- One blade of a two-blade folding propeller that turns clockwise seen from above.
- Datum: the blade's pivot, 31 mm from the rotor's axis.
- Pivot: a 10 mm steel bush. The root lies between nylon washers of 24 mm diameter, with 9 mm between them.
- A stop block on the hub, 32 mm wide, has its end face 16.8 mm from the pivot. The blade must swing 93 degrees either way from spread before it stops.
- The next rotor's axis is 850 mm away with equal blades; keep 40 mm between the tips.
- Duty: 80 N of lift a blade at 4,400 rpm; 2,800 rpm in hover.
- Out in spray and sun, up to 40 °C.
- 1,200 a year.

Centrifugal pull governs the root. The blade weighs about 90 g with its mass centred 170 mm from the rotor's axis, so at 4,400 rpm it pulls 0.09 x 0.17 x 461² = 3.25 kN. I mould it in PA6-GF30; 1,200 a year carries the mould.

The root is 32 mm wide and 9 mm thick. Flutes along the pull core it out, which avoids a thick lump of nylon and leaves 169 mm² beside the eye: 19 MPa. The bush bears at 3,250 / (10 x 9) = 36 MPa. The eye is moulded small and drilled to 10.1 mm. The root's flanks, 16 mm from the pivot, meet the stop block.

The blade reaches 365 mm, leaving 58 mm between tips. Its chord is widest, 70 mm, at 110 mm out and falls to 21 mm. Sections are up to 6.3 mm thick with their mass well forward, against flutter. That margin is small when warm and wet, and needs a spin test.

CAD program (FreeCAD, mm):

```python
"""Blade CW."""

import math
import FreeCAD as App
import Part
from FreeCAD import Vector

PIVOT_R = 31
BLADE_ROOT_D = 32
BLADE_ROOT_T = 9
BLADE_TANG = 21
EYE_CORE, TANG_END_T, FLUTE_W, FLUTE_WEB, FLUTE_R, FLUTE_Y, FLUTE_FROM = 9, 5.8, 2.5, 3.5, 9.5, 3.3, 7  # flutes core the root out along the pull
WASHER_D = 24
BUSH_D = 10
BUSH_PLAY = 0.1
BLADE_L, BLADE_PITCH, BLADE_CONE, BLADE_CAMBER = 365, 305, 0.9, 0.025
BLADE_ROWS = [  # distance from the pivot, chord, thickness, edge land, share of the full pitch angle
    (10, 30, 5.6, 4.8, 0), (22, 30, 5.6, 4.6, 0), (45, 40, 6.2, 2.6, 0.55), (75, 59, 6.3, 0.8, 0.95), (110, 70, 6.3, 0.8, 1),
    (160, 65, 6.1, 0.8, 1), (220, 52, 4.8, 0.8, 1), (290, 39, 3.2, 0.8, 1), (340, 30, 2.2, 0.8, 1), (BLADE_L, 21, 1.7, 0.8, 1),
]
AEROFOIL = [(0, 0), (0.1, 0.8), (0.3, 1), (0.55, 0.7), (0.8, 0.21), (0.9, 0.08), (1, 0)]  # share of the chord and of the thickness; mass well forward, against flutter


def tan(degrees):
    return math.tan(math.radians(degrees))


def both_sides(half):
    """A closed outline from its half on the +y side."""
    return [*half, *[(x, -y) for x, y in reversed(half)], half[0]]


def outline(*runs):
    """A closed wire in XY from runs of two points (a line) or three (an arc)."""
    edges = []
    for run in runs:
        points = [Vector(x, y, 0) for x, y in run]
        curve = Part.LineSegment(*points) if len(points) == 2 else Part.Arc(*points)
        edges.append(curve.toShape())
    return Part.Wire(edges)


def blade_row(x):
    """Chord, thickness, land, slope and height at x, eased between the rows."""
    k = max(i for i, row in enumerate(BLADE_ROWS[:-1]) if row[0] <= x)
    before, a, b, after = BLADE_ROWS[max(k - 1, 0)], BLADE_ROWS[k], BLADE_ROWS[k + 1], BLADE_ROWS[min(k + 2, len(BLADE_ROWS) - 1)]
    span = b[0] - a[0]
    t = (x - a[0]) / span

    def rate(p, q, r, i):
        first, second = ((v[i] - u[i]) / (v[0] - u[0]) if v is not u else None for u, v in ((p, q), (q, r)))
        first, second = second if first is None else first, first if second is None else second
        return 2 * first * second / (first + second) if first * second > 0 else 0

    chord, thick, land, share = ((1 + 2 * t) * (1 - t) ** 2 * a[i] + t * t * (3 - 2 * t) * b[i] + span * t * (1 - t) * ((1 - t) * rate(before, a, b, i) - t * rate(a, b, after, i)) for i in range(1, 5))
    return chord, thick, land, share * BLADE_PITCH / (math.tau * (x + PIVOT_R)), max(x - BLADE_ROWS[1][0], 0) * tan(BLADE_CONE)


BLADE_STATIONS = [BLADE_ROWS[0][0] + (BLADE_L - BLADE_ROWS[0][0]) * k / 30 for k in range(31)]


def camber_line(x, hand, u):
    """The middle of the section at share u of its chord; the leading edge is toward hand * y."""
    chord, thick, land, slope, rise = blade_row(x)
    y, camber = chord * (0.5 - u), min(x / 100, 1) * BLADE_CAMBER * chord
    return Vector(x, hand * y, rise + y * slope + 4 * camber * u * (1 - u))


def blade_section(x, hand):
    """A cambered aerofoil with a land at each edge."""
    thick, land = blade_row(x)[1:3]
    upper, lower = [[camber_line(x, hand, u) + Vector(0, 0, side * (land + full * (thick - land)) / 2) for u, full in AEROFOIL] for side in (1, -1)]
    spots = [u for u, full in AEROFOIL]
    top, bottom = Part.BSplineCurve(), Part.BSplineCurve()
    top.interpolate(Points=upper, Parameters=spots)
    bottom.interpolate(Points=lower[::-1], Parameters=[1 - u for u in spots[::-1]])
    return Part.Wire([
        top.toShape(),
        Part.LineSegment(upper[-1], lower[-1]).toShape(),
        bottom.toShape(),
        Part.LineSegment(lower[0], upper[0]).toShape(),
    ])


def blade_flutes():
    """One round the eye and along both sides of the tang, and two between."""
    w = FLUTE_W / 2
    end = BLADE_TANG - w
    outer, inner = FLUTE_R + w, FLUTE_R - w
    wires = [outline(
        [(end, outer), (0, outer)],
        [(0, outer), (-outer, 0), (0, -outer)],
        [(0, -outer), (end, -outer)],
        [(end, -outer), (end + w, -FLUTE_R), (end, -inner)],
        [(end, -inner), (0, -inner)],
        [(0, -inner), (-inner, 0), (0, inner)],
        [(0, inner), (end, inner)],
        [(end, inner), (end + w, FLUTE_R), (end, outer)],
    )]
    for y in (-FLUTE_Y, FLUTE_Y):
        wires.append(outline(
            [(FLUTE_FROM, y - w), (end, y - w)],
            [(end, y - w), (end + w, y), (end, y + w)],
            [(end, y + w), (FLUTE_FROM, y + w)],
            [(FLUTE_FROM, y + w), (FLUTE_FROM - w, y), (FLUTE_FROM, y - w)],
        ))
    return [Part.Face(wire) for wire in wires]


def tang_section(z):
    """The eye and tang at height z, with 1 degree of draft from the middle."""
    inset, corner = abs(z) * tan(1), 3
    r, end = BLADE_ROOT_D / 2 - inset, BLADE_TANG - inset
    x, y = BLADE_TANG - corner, BLADE_ROOT_D / 2 - corner  # centre of the corner rounding
    m = (corner - inset) * math.sqrt(0.5)
    wire = outline(
        [(0, r), (-r, 0), (0, -r)],
        [(0, -r), (x, -r)],
        [(x, -r), (x + m, -y - m), (end, -y)],
        [(end, -y), (end, y)],
        [(end, y), (x + m, y + m), (x, r)],
        [(x, r), (0, r)],
    )
    return wire.translated(Vector(0, 0, z))


def bore(d):
    return Part.makeCylinder(d / 2, 2 * BLADE_ROOT_T, Vector(0, 0, -BLADE_ROOT_T))


def blade_blank(hand):
    """As moulded from its heel: the fibres wrap the eye, and the knit line lies on the eye's unloaded side."""
    half = BLADE_ROOT_T / 2
    tang = Part.makeLoft([tang_section(z) for z in (-half, 0, half)], True, True)
    side = both_sides([(-BLADE_ROOT_D, half), (WASHER_D / 2, half), (BLADE_TANG, TANG_END_T / 2)])
    side = Part.Face(Part.makePolygon([Vector(x, -BLADE_ROOT_D, z) for x, z in side]))
    tang = tang.common(side.extrude(Vector(0, 2 * BLADE_ROOT_D, 0)))
    blade = Part.makeLoft([blade_section(x, hand) for x in BLADE_STATIONS], True, False, False, 8)
    body = tang.fuse(blade).removeSplitter()
    for s in (1, -1):
        for flute in blade_flutes():
            body = body.cut(flute.translated(Vector(0, 0, s * FLUTE_WEB / 2)).extrude(Vector(0, 0, s * half)))
    return body.cut(bore(EYE_CORE))


hand = -1

result = blade_blank(hand).cut(bore(BUSH_D + BUSH_PLAY))
Part.show(result)
```
